- Job: clamp an air piston to its rod, and give a lock nose something to catch.
- Datum: the piston's rear clamping face, z = 0, positive rearward, on the rod's axis.
- Piston hole 8.2 mm. The rod's M8 thread starts at z = -7.3 and is 16 mm deep.
- Nose at home: centred at z = 12.7, 4.42 mm thick along z with 0.04 mm of play each way, 5.9 mm wide. It is a round pin with a flat, 3.9 mm wide, toward each flank of the groove. Its tip is 4.3 mm from the axis when down and 6.3 mm when lifted.
- The returning tail must lift the nose itself, against a 5 N spring.
- Locked: 550 N forward pull, at most 2 mm of movement.
- The tail can overrun home by 1.7 mm and must not hit the nose.
- Clear space: 7 mm from the axis, back to z = 23.
- Clamp load: about 4 kN when stopping.
- Moist air. 5,000 a year.

A 12 mm body stays 0.3 mm below the lifted nose and lets the lowered nose catch by 1.7 mm. The groove runs from z = 8.25 to 16.45. That leaves over 2.2 mm ahead of the nose for the overrun. Behind it are 1.54 mm, so the backlash is about 1.6 mm with play.

With edges broken by 0.2 mm, nose and flank meet on about 4.7 mm², or 117 MPa at 550 N. I therefore use 16MnCr5, case hardened and ground on flank, land and taper.

Behind a 2 mm land, a 30° taper falls to 7.5 mm diameter. Its tip is below the lowered nose, so the nose always meets the slope.

The M8 stud is 19 mm long and stays unhardened, so it remains tough. Its 6.2 mm relief sees 4,000 / 30.2 = 132 MPa, plus preload. Flats 10 mm apart take a spanner. Zinc plating, baked afterwards, resists moisture.

The part in FreeCAD (millimetres):

```python
"""Lock tail."""

import FreeCAD as App
import Part
from FreeCAD import Vector
from math import radians, tan

STROKE = 50
LEAD = 0.5  # lead-in chamfers
ROOT_R = 0.5  # inside corners of hardened pieces
BODY_L = 112.5
ROD_M = 8
BUMPER_T = 3.5
BUMPER_HUB_H = 1.8
BUMPER_TRAVEL = BUMPER_T - BUMPER_HUB_H
COLLAR_FACE = 8.5
FRONT_LAND = 1.8
LAND = 0.9
MAGNET_GROOVE_W = 3.7
SEAL_GROOVE_W = 3.2
WEAR_GROOVE_W = 2.6
SEAL_GROOVE_AT = FRONT_LAND + MAGNET_GROOVE_W + LAND
WEAR_GROOVE_AT = SEAL_GROOVE_AT + SEAL_GROOVE_W + LAND
PISTON_L = WEAR_GROOVE_AT + WEAR_GROOVE_W + LAND
PISTON_X = COLLAR_FACE + BUMPER_T + STROKE
LOCK_X = BODY_L - 22
BACKLASH = 1.5
NOSE_FLATS = 4.5
TAIL_D, TAIL_NECK_D, TAIL_TIP_D, TAIL_LAND, TAIL_TAPER = 12, 7.5, 7.5, 2, 30
CATCH_EDGE = 0.2
OVERRUN = BUMPER_TRAVEL + 0.5  # room ahead of the nose, so that the piston's hub meets the body before the tail meets the lock
TAIL_STUD_L, TAIL_RELIEF_D, TAIL_RELIEF_W = 19, 6.2, 3
TAIL_FLATS, TAIL_FLATS_FROM, TAIL_FLATS_TO = 10, 2, 7
TAIL_X = PISTON_X + PISTON_L + BUMPER_HUB_H
TAIL_GROOVE_FROM = LOCK_X - NOSE_FLATS / 2 - OVERRUN - TAIL_X
TAIL_GROOVE_TO = LOCK_X + NOSE_FLATS / 2 + BACKLASH - TAIL_X
TAIL_L = TAIL_GROOVE_TO + TAIL_LAND + (TAIL_D - TAIL_TIP_D) / 2 / tan(radians(TAIL_TAPER))


def rims(part, *circles):
    """The circular edges about the z axis at each (diameter, z)."""
    return [e for e in part.Edges if isinstance(e.Curve, Part.Circle) for d, z in circles
            if abs(2 * e.Curve.Radius - d) < 1e-3 and (e.Curve.Center - Vector(0, 0, z)).Length < 1e-3]


profile = [
    (0, -TAIL_STUD_L),
    (ROD_M / 2 - 2 * LEAD, -TAIL_STUD_L),
    (ROD_M / 2, -TAIL_STUD_L + 2 * LEAD),
    (ROD_M / 2, -TAIL_RELIEF_W),
    (TAIL_RELIEF_D / 2, -TAIL_RELIEF_W),
    (TAIL_RELIEF_D / 2, 0),
    (TAIL_D / 2, 0),
    (TAIL_D / 2, TAIL_GROOVE_FROM),
    (TAIL_NECK_D / 2, TAIL_GROOVE_FROM),
    (TAIL_NECK_D / 2, TAIL_GROOVE_TO),
    (TAIL_D / 2 - CATCH_EDGE, TAIL_GROOVE_TO),
    (TAIL_D / 2, TAIL_GROOVE_TO + CATCH_EDGE),
    (TAIL_D / 2, TAIL_GROOVE_TO + TAIL_LAND),
    (TAIL_TIP_D / 2, TAIL_L),
    (0, TAIL_L),
    (0, -TAIL_STUD_L),
]
face = Part.Face(Part.makePolygon([Vector(x, 0, z) for x, z in profile]))
tail = face.revolve(Vector(0, 0, 0), Vector(0, 0, 1), 360)
tail = tail.makeFillet(ROOT_R, rims(tail, (TAIL_RELIEF_D, -TAIL_RELIEF_W), (TAIL_RELIEF_D, 0),
                                    (TAIL_NECK_D, TAIL_GROOVE_FROM), (TAIL_NECK_D, TAIL_GROOVE_TO)))
for x in (-TAIL_FLATS / 2 - TAIL_D, TAIL_FLATS / 2):  # spanner flats
    tail = tail.cut(Part.makeBox(TAIL_D, TAIL_D, TAIL_FLATS_TO - TAIL_FLATS_FROM,
                                 Vector(x, -TAIL_D / 2, TAIL_FLATS_FROM)))

result = tail
Part.show(result)
```
